So that a driven rotary knife can pass through its holder, its cutting head must unplug from the barrel. This part is the plug. z = 0 is the barrel's front face, forward positive.

- Barrel: 30 mm bore, 20 mm deep. One M4 screw comes through its wall from the −y side at z = −7.
- Head: foot at z = 5, with an 18 mm recess on the axis and three M3 threads on a 12 mm radius, all on the −x half. Its gears fill the +x half.
- A 5 mm shaft runs through on two 5 × 11 × 5 mm bearings. It widens to 9 mm below z = −15.5 and carries a 12 mm gear hub above z = 5.5.
- Loads: 40 N sideways at z = 74; 12 N on the gear; 12,000 rpm.
- 200 a year.

A long spigot carries the bending, so that the single screw only has to keep the head on and stop it from turning. The side load makes 40 × 74 = 2,960 N mm; over a 15 mm spigot that is about 200 N at the rear end and, with the 40 N itself, 240 N at the front, which aluminium 6061 takes easily. The spigot is 29.98 mm in diameter. Hard anodised, it would grow by 0.025 mm to 30.005 mm and not enter the barrel's 30 mm bore; so the spigot, the head's pilot and both bearing seats are masked before anodising. The designers of the barrel and the head are asked to mask the 30 mm bore and the 18 mm recess too, which would otherwise close by as much.

The part is turned. The 17.98 mm pilot for the head and the upper bearing's seat are cut in one chucking, because gear mesh depends on both.

The bearings sit at the two ends, 15 mm between centres, the widest spacing in a 20 mm long part. The pilot stands 1.5 mm into the head, opened to 13 mm to clear the gear's hub.

Three 3.2 mm holes run lengthwise for M3 screws put in from below; their heads hide in the 5 mm left under the spigot. The cross-tapped M4 hole passes 2.4 mm beside the nearest of them, and the shaft stays clear of its screw.

CAD program (build123d, mm):

```python
"""Neck. Carries the pinion shaft and pilots the head. With its one screw out, neck and head pull off, and the barrel goes into the holder."""

from math import acos, cos, radians, sin, sqrt, tan
from typing import NamedTuple
from build123d import *

SLIP = 0.02
BOND = 0.02
BARREL_D = 39.96  # hard anodising adds 0.025, which makes it 40 g6, for the host's 40 H7 holder
PITCH = {2.5: 0.45, 3: 0.5, 4: 0.7, 5: 0.8, 6: 1}
B685 = (5, 11, 5)
ROTARY_SCREW_DROP = 7
NECK_L = 5
NECK_D, NECK_SPIGOT, HEAD_SCREW_R, HEAD_SCREW_ANGLES, GEAR_ROOM = 30, 15, 12, (210, 270, 330), 18
Y = Vector(0, 1, 0)
Z = Vector(0, 0, 1)


def eased(corners):
    """The corners of a half section with their chamfers and radii worked in: (r, z, radius of the arc that ends there)."""
    points, out = [Vector(c[0] / 2, c[1]) for c in corners], []
    for k, corner in enumerate(corners):
        here, size = points[k], corner[2] if len(corner) > 2 else 0
        back, on = (points[k - 1] - here).normalized(), (points[(k + 1) % len(points)] - here).normalized()
        run = size if size >= 0 else -size / tan(acos(back.dot(on)) / 2)
        first, last = here + back * run, here + on * run
        if size:
            out.append((first.X, first.Y, 0))
        out.append((last.X, last.Y, 0 if size >= 0 else size * (1 if back.cross(on).Z > 0 else -1)))
    return out


def half_section(corners):
    """The sketch of a half section in the XZ plane."""
    points, edges = eased(corners), []
    for (r0, z0, _), (r1, z1, radius) in zip(points[-1:] + points, points):
        a, b = Vector(r0, 0, z0), Vector(r1, 0, z1)
        if radius:
            rise = abs(radius) - sqrt(radius**2 - (b - a).length ** 2 / 4)
            right = Vector(z1 - z0, 0, r0 - r1).normalized()
            edges.append(Edge.make_three_point_arc(a, (a + b) / 2 + right * (rise if radius > 0 else -rise), b))
        else:
            edges.append(Edge.make_line(a, b))
    return Face(Wire(edges))


def outward(angle):
    """Away from the barrel's axis, so many degrees from -y toward +x."""
    return Vector(sin(radians(angle)), -cos(radians(angle)), 0)


def facing(point, way):
    """A place whose z axis points that way."""
    return Plane(origin=point, z_dir=way).location


class Drilling(NamedTuple):
    """A hole: its mouth, its way in, the diameter and depth of its full bore, and what is done to it."""

    at: Vector
    into: Vector
    d: float
    depth: float
    tap: float = 0
    thread: float = 0
    reamed: bool = False
    counterbore: tuple = ()
    countersink: float = 0


def plain(at, into, d, depth, **mouth):
    return Drilling(Vector(at), into, d, depth, **mouth)


def tapped(at, into, size, thread, **mouth):
    """Drilled two pitches deeper than the thread."""
    return Drilling(Vector(at), into, size - PITCH[size], thread + 2 * PITCH[size], size, thread, **mouth)


def tapped_through(at, into, size, wall, **mouth):
    return tapped(at, into, size, wall + 2 * PITCH[size], **mouth)


def drill(holes):
    """Cuts these holes into the part that is being built; each ends in the drill's 118 degree point."""
    for hole in holes:
        d = hole.tap or hole.d
        if hole.counterbore:
            mouth = [(hole.counterbore[0], 2), (hole.counterbore[0], -hole.counterbore[1]), (d, -hole.counterbore[1])]
        elif hole.countersink:
            mouth = [(hole.countersink + 2, 1), (d, -(hole.countersink - d) / 2)]
        else:
            mouth = [(d, 0.5)]
        thread = [(d, -hole.thread), (hole.d, -hole.thread)] if hole.tap else []
        cutter = [(0, mouth[0][1]), *mouth, *thread, (hole.d, -hole.depth), (0, -hole.depth - hole.d / 2 / tan(radians(59)))]
        revolve(half_section(cutter).moved(facing(hole.at, -hole.into)), Axis(hole.at, hole.into), mode=Mode.SUBTRACT)


# spigot, pilot and both bearing seats are finished sizes in bare metal: mask them before hard anodising
NECK_SECTION = [(B685[1] + BOND, -NECK_SPIGOT, 0.3), (NECK_D - SLIP, -NECK_SPIGOT, 0.4), (NECK_D - SLIP, 0), (BARREL_D, 0, 0.4), (BARREL_D, NECK_L, 0.4), (GEAR_ROOM - SLIP, NECK_L),
                (GEAR_ROOM - SLIP, NECK_L + 1.5, 0.3), (13, NECK_L + 1.5), (13, NECK_L), (B685[1] + BOND, NECK_L, 0.3), (B685[1] + BOND, NECK_L - B685[2]), (9, NECK_L - B685[2]),
                (9, B685[2] - NECK_SPIGOT), (B685[1] + BOND, B685[2] - NECK_SPIGOT)]
HEAD_BOLTS = [plain(outward(a) * HEAD_SCREW_R - Z * NECK_SPIGOT, Z, 3.2, NECK_SPIGOT + NECK_L + 0.5) for a in HEAD_SCREW_ANGLES]
NECK_HOLES = [*HEAD_BOLTS, tapped_through((0, -NECK_D / 2, -ROTARY_SCREW_DROP), Y, 4, NECK_D / 2 - 4.5)]

with BuildPart() as neck:
    revolve(half_section(NECK_SECTION), Axis.Z)
    drill(NECK_HOLES)

result = neck.part
```
